- One of a facing pair of springs that pinch two posts, so that a paper clamp stays where it is put.
- Datum: the clamp's centre; x across it, y along it.
- Posts: 4 mm, at x 0, y ± 40.
- Guides at y ± 48 stop the rod's outer side at x 3.4; their slots are 2.2 mm high.
- Side wall from x 10.9 to 11.5, with slots 4.5 x 2.2 mm at y ± 53 to anchor the rod and keep it from rolling.
- A round cam, 10.6 mm across, rests at x 0, y -18 while the rods grip. Moved to y 0, it must free both posts.
- Grip: the pair must hold 25 N along the posts at a friction of 0.2.
- 10,000 releases.
- 1,000,000 a year.

Four contacts at a friction of 0.2 must hold 25 N, so each needs at least 31 N. A 2 mm rod of spring steel runs 2.4 mm off centre, where the post pushes it out by 0.6 mm. Held at the guides, 8 mm beyond each post, it answers with about 35 N, and the pair holds 28 N. Wire of 1.5 mm would give only a third of that.

At y -18 the rod bulges out by 3.5 mm, and the posts spring it further out, so the cam can rest there without touching it. At y 0 the cam pushes the rod 3.9 mm outward. At the posts that becomes 0.97 mm, which leaves 0.37 mm of clearance. The bending stress is 12 x 206,000 x 3.9 x 1 / 96² = 1,050 MPa, so plain steel wire would take a set.

Both ends hook outward through the wall's slots. A wire former bends the rod, with 4 mm radii throughout, and it is nickel plated.

The model, in FreeCAD:

```python
"""Gripping rod."""

from math import cos, tan
import FreeCAD as App
import Part
from FreeCAD import Vector

WIRE = 4
BAR_W = 23
BAR_T = 0.6
ROD_D = 2
ROD_R = 4
BULGE = 3.6
BULGE_HALF = 17
HOOK_Y = 53
ROD_PINCH = 0.6
ROD_X = (WIRE + ROD_D) / 2 - ROD_PINCH
BUTTON_TRAVEL = 18


def bent_wire(points, radii, d):
    """Round wire along a line of corners, each bent to its own radius."""
    points = [Vector(*point) for point in points]
    edges, last = [], points[0]
    for before, corner, after, radius in zip(points, points[1:], points[2:], radii):
        way_in, way_out = (corner - before).normalize(), (after - corner).normalize()
        half = way_in.getAngle(way_out) / 2
        reach = radius * tan(half)
        bend, start = corner - way_in * reach, corner + way_out * reach
        middle = corner + (way_out - way_in).normalize() * (radius / cos(half) - radius)
        edges.append(Part.LineSegment(last, bend).toShape())
        edges.append(Part.Arc(bend, middle, start).toShape())
        last = start
    edges.append(Part.LineSegment(last, points[-1]).toShape())
    section = Part.Wire(Part.makeCircle(d / 2, points[0], points[1] - points[0]))
    return Part.Wire(edges).makePipeShell([section], True, False)


def rod_path():
    """Hooked at both ends, with a bulge in which the button's cam rests while the rods grip."""
    end, y = BAR_W / 2 + BAR_T, -BUTTON_TRAVEL
    return [(end, HOOK_Y, 0), (ROD_X, HOOK_Y, 0), (ROD_X, y + BULGE_HALF, 0), (ROD_X + BULGE, y, 0),
            (ROD_X, y - BULGE_HALF, 0), (ROD_X, -HOOK_Y, 0), (end, -HOOK_Y, 0)], [ROD_R] * 5


result = bent_wire(*rod_path(), ROD_D)
Part.show(result)
```
